- Keeps the eye of a small linear actuator in the middle of its fork, one piece on each side of the eye. The actuator lifts the scrubbing deck of a floor machine.
- The pin is 10 mm in diameter and runs through everything.
- The eye is 18 mm wide; the fork's lugs are 40 mm apart inside, welded and powder-coated, so that distance strays by some tenths.
- The lugs' edges come as close as 8.5 mm to the pin's axis.
- The eye turns about 10 degrees at each lift. At the actuator's other end it is a slot, which slides 12 mm either way over the pin. Only slight side forces occur, as the pin carries the 750 N.
- Dripping water and detergent, no greasing.
- 600 a year.

On each side there is (40 − 18) / 2 = 11 mm to fill. I make the spacer 10.5 mm long, which leaves 1 mm of play in the whole joint for weld distortion and coating; a full-length spacer could jam between the lugs.

Acetal suits the place: it slides on steel without grease, doesn't rust and hardly swells in water. The piece is faced, drilled and chamfered from rod, with no tool to buy.

The bore is 10.3 mm, loose on the 10 mm pin. The outside is 16 mm, so its 8 mm radius stays within the lug's nearest edge at 8.5 mm and the whole end face bears. Both outer edges have a 0.4 mm chamfer.

The model, in CadQuery:

```python
"""Actuator spacer."""

import cadquery as cq

LUG_X = 20

RAM_EYE_HALF = 9
RAM_SPACER_D, RAM_SPACER_BORE, RAM_SPACER_L = 16, 10.3, LUG_X - RAM_EYE_HALF - 0.5

result = (
    cq.Workplane("XY")
    .circle(RAM_SPACER_D / 2)
    .extrude(RAM_SPACER_L)
    .faces("<Z or >Z")
    .edges()
    .chamfer(0.4)
    .cut(cq.Workplane("XY").circle(RAM_SPACER_BORE / 2).extrude(RAM_SPACER_L))
)
```
